This part leads 1600 A, and 50 kA in a fault, from a breaker's fixed contact out through the housing's rear wall to a plug-in cluster. Distances are from the wall's inner face, heights from the blade's centre.

The wall is 12 mm thick with a 50.8 × 20.8 slot. Two M6 screws come through it from behind, 14 either side of centre and 19 below. In front sits a brazed contact, 50 × 18 × 3, whose face must be 15 ahead of the wall. A steel arc runner is held by two M4 screws, 14 either side and 19 above.

Behind, the cluster grips a blade 50 wide and 20 thick from above and below, on a line 38 behind the wall. The next live bar begins at 58. The breaker is pushed in and pulled out under friction, and may arrive slightly off centre. We need 9,000 a year.

The part has to be a blade behind the wall and a broad seat in front of it, so it becomes a T. Copper ETP gives the conductivity: 1600 A over 50 × 20 mm is 1.6 A/mm². Sawing the T from a solid block would turn half of it into chips (about 85 of 167 cm³), so it is forged, then milled, tapped and silver plated.

The head is 12 mm thick, which puts the 3 mm contact's face at 15. It is 54 mm high, enough for the M6 threads below the blade and the M4 threads above. When the breaker is pulled out, the head bears on the wall; when it is pushed in, the M6 screws hold it.

The blade ends 50 mm behind the wall, 8 short of the next bar. Its last 5 mm taper from 20 to 15 mm thick, to spread the cluster's fingers. Full thickness therefore reaches 45, which is 7 past the contact line.

CAD program (OpenSCAD, mm):

```openscad
// Line conductor. The wall's inner face lies at y = 264 (LINE_SEAT), with y running to the back; z = 0 is the blade's centre.

$fn = 96;

BAR_W = 50;
BAR_T = 20;
LINE_SEAT = 264;
BLADE_TIP = 314;
HEAD_T = 12;
HEAD_H = 54;
HEAD_SCREW_X = 14;
HEAD_SCREW_Z = 19;
BLADE_LEAD = [5, 2.5];
tip_r = 1;
front_thread = 4;
eps = 0.01;

seat = LINE_SEAT;
face = seat - HEAD_T;
half = BAR_T / 2;

// Round holes from the plane at y, to the front (to the back for a negative depth).
module holes(y, d, depth, centres) {
    for (c = centres)
        translate([c[0], y, c[1]])
            rotate([depth > 0 ? 90 : -90, 0, 0])
                translate([0, 0, -eps])
                    cylinder(d = d, h = abs(depth) + 2 * eps);
}

// The side view: y to the right, z up.
module outline() {
    // Distance from the tip's sharp corner to the start of its rounding
    setback = tip_r * tan((90 - atan(BLADE_LEAD[1] / BLADE_LEAD[0])) / 2);

    translate([face, -HEAD_H / 2])
        square([HEAD_T, HEAD_H]);
    hull() {
        translate([face, -half])
            square([BLADE_TIP - BLADE_LEAD[0] - face, BAR_T]);
        for (s = [-1, 1])
            translate([BLADE_TIP - tip_r, s * (half - BLADE_LEAD[1] - setback)])
                circle(r = tip_r);
    }
}

difference() {
    translate([-BAR_W / 2, 0, 0])
        rotate([90, 0, 90])
            linear_extrude(height = BAR_W)
                outline();
    holes(seat, 6, HEAD_T, [for (s = [-1, 1]) [s * HEAD_SCREW_X, -HEAD_SCREW_Z]]);
    holes(face, front_thread, -18, [for (s = [-1, 1]) [s * HEAD_SCREW_X, HEAD_SCREW_Z]]);
}
```
